Needed: 3,600 shafts a year, each turning a switch rotor inside a gas tank from a crank outside.

Positions are in mm forward of the tank's outer face.
- Rotor: its socket opens at -19 and runs 26 deep, 20 mm round with flats 14 apart.
- Housing: rear face at -7, bore 20.5. Two 20 mm lip seals lie from 0.5 to 14.5, then a ball bearing of 20 mm bore from 16 to 23. The seals are pushed on from the front.
- Crank: 5 thick, from 31 to 36, held by an M12 flange nut 12 high. It must go on by hand, without pressing toward the tank.
- Front plate: a 10 mm hole from 66.5 to 69.5.
- Pointer: on the last 8 mm, from 71 to 79, with an 8 mm bore and flats 6 apart.
- Torque: up to 100 N m when the rotor is braked.
- The shaft must not move out of the tank. Gas at 0.5 bar; no leakage for 30 years.

Sealing and torque settle this part. Stainless 420 can be hardened to 46 HRC, so the lips don't wear a groove, and it needs no plating on the seal land. I turn it, mill the flats and square, harden it and grind the land and bearing seat.

From the rear come 25 mm of 20 mm shaft with 14 mm flats, then a 26 mm collar. The collar ends 0.1 mm behind the housing and keeps the shaft in. The 20 mm land runs to 26 mm. From there a 14° cone falls to 18 mm, so the lips climb onto the land without being cut.

The crank sits on a 13 mm square with turned corners, against a shoulder, and the nut draws it up. At 100 N m the square sees 100,000 / (0.208 × 13³) ≈ 219 MPa in shear, well within hardened 420. The M12 thread carries no torque.

A 9.85 mm journal runs in the front plate, and the 8 mm end has flats for the pointer.

The model, in FreeCAD:

```python
"""Drive shaft."""

import FreeCAD as App
import Part
from FreeCAD import Vector

FASCIA_Y = 265
TANK_Y = (345, 656)
SHAFT_COLLAR = -7.1
MID_Y = 501
ROTOR_HALF = 137
SHAFT_FLATS = 14
DISC_T = 5
HAND_Y = 314
HUB_D = 20
SEAL_LAND = 26
CRANK_SEAT = (18, 13)
NUT_THREAD = 14
END_JOURNAL = 10


def turned(profile):
    """Revolves (radius, z) points about z."""
    points = [Vector(r, 0, z) for r, z in profile]
    face = Part.Face(Part.makePolygon(points + points[:1]))
    return face.revolve(Vector(0, 0, 0), Vector(0, 0, 1), 360)


def stepped(*steps, start=0, lead=0):
    """Revolves a shaft of (diameter, z at which it ends) steps; lead chamfers both ends."""
    points = []
    z0 = start
    for d, z1 in steps:
        points += [(d / 2, z0), (d / 2, z1)]
        z0 = z1
    (r0, z0), *between_ends, (r1, z1) = points
    if lead:
        points = [(r0 - lead, z0), (r0, z0 + lead), *between_ends, (r1, z1 - lead), (r1 - lead, z1)]
    return turned([(0, z0), *points, (0, z1)])


def flats(shaft, across, z0, z1):
    """Mills two flats on a shaft along z."""
    for x in (-1.5 * across, 0.5 * across):
        shaft = shaft.cut(Part.makeBox(across, 4 * across, z1 - z0, Vector(x, -2 * across, z0)))
    return shaft


def drive_shaft_blank():
    """The seals' lips clear thread and square, and climb a cone of 14 degrees to their land. Its z counts forward from the tank's face."""
    rotor, crank, tip = (TANK_Y[0] - y for y in (MID_Y - ROTOR_HALF, HAND_Y - DISC_T, FASCIA_Y + 1))
    shaft = stepped((HUB_D, rotor), (26, SHAFT_COLLAR), (HUB_D, SEAL_LAND), (CRANK_SEAT[0], crank - 0.3), (9.6, crank + 2.7), (12, crank + NUT_THREAD),
                    (END_JOURNAL - 0.15, tip - 8), (8, tip), start=rotor - 25, lead=0.4)
    cone = Part.makeCone(HUB_D / 2, CRANK_SEAT[0] / 2, 4, Vector(0, 0, SEAL_LAND))
    return shaft.fuse(cone).removeSplitter()


rotor, crank, tip = (TANK_Y[0] - y for y in (MID_Y - ROTOR_HALF, HAND_Y, FASCIA_Y + 1))
shaft = drive_shaft_blank()
shaft = flats(shaft, SHAFT_FLATS, rotor - 25, rotor)
square = Part.makeBox(CRANK_SEAT[1], CRANK_SEAT[1], DISC_T, Vector(-CRANK_SEAT[1] / 2, -CRANK_SEAT[1] / 2, crank))
shaft = shaft.cut(Part.makeCylinder(HUB_D / 2, DISC_T, Vector(0, 0, crank)).cut(square))
shaft = flats(shaft, 6, tip - 8, tip)

result = shaft.removeSplitter()
Part.show(result)
```
